Battery modules hang by their ears in a vehicle's bay, on one support along each side wall. 300 supports are needed a year.

Datum: x from the bay's rear end, and the distance in from the side plate's inner face, in mm.
- Bay: 600 long, with steel side plates.
- Up to three modules of 24 kg, centred at x 100, 300 and 500. Their flanks are 42 in from the side plate.
- Ears 4 thick, held by M8 × 12 screws from above. On either side the holes lie 70 behind each module's centre, 24 in, and 70 ahead of it, 31 in.
- Two cable clamps hang underneath, on M5 screws from above, at x 200 and 400, 30 in.
- Shock: 5 g on a full bay.
- Screws must go in from above, with no access below.

With no access below, the M8 screws need threads in the support itself. They leave 12 − 4 = 8 mm under the ear, so the rail is 8 mm plate and gives one diameter of thread.

Strength hardly matters. Half of 72 kg at 5 g is 1.8 kN. On a 31 mm lever it bends the 600 mm weld line with 9 MPa.

The rail is a flat strip of S355, laser-cut and tapped, then welded to the side plate. It is 39 mm wide, which leaves 3 mm beside the modules as they are lowered in. Its inner corners are rounded by 6 mm.

It has six M8 holes, for all three places, and two plain 5.5 mm holes for the clamps' screws. Being flat, it can be turned over for the opposite wall, so one cut part does for both sides.

CAD program (CadQuery, mm):

```python
"""Battery rail, drawn for the left wall. The bay's rear end lies at x = 222; y counts from the side plate's inner face, negative inward, and z from the middle of the plate's thickness. The constants above the solid count y from the vehicle's middle, where the side plate's inner face lies at INNER_Y."""

import cadquery as cq

HULL_Y = 188
SIDE_T = 6
INNER_Y = HULL_Y - SIDE_T
MIDDLE_BAY = (222, 822, 168)
BATTERIES_X = (322, 522, 722)
BATTERY = (190, 280, 250)
BATTERY_HOLES = [(-70, 158), (70, 151)]  # a module that is turned round meets none of the rails' holes
GAPS_X, CLAMP_Y = [x + 100 for x in BATTERIES_X[:2]], 152
LEDGE_T = 8

x0 = MIDDLE_BAY[0]
x1 = MIDDLE_BAY[1]
inner = BATTERY[1] / 2 + 3
holes = [(x + dx, y - INNER_Y) for x in BATTERIES_X for dx, y in BATTERY_HOLES]
d = 8
t = LEDGE_T
openings = [(x, CLAMP_Y - INNER_Y) for x in GAPS_X]
opening_d = 5.5

shelf = (
    cq.Workplane("XY", origin=(x0, inner - INNER_Y, 0))
    .box(x1 - x0, INNER_Y - inner, t, centered=(False, False, True))
    .edges("|Z").edges("<Y").fillet(6)
    .faces(">Z").workplane(origin=(0, 0, 0))
    .pushPoints(holes).hole(d)
    .pushPoints(openings).hole(opening_d)
)

result = shelf
```
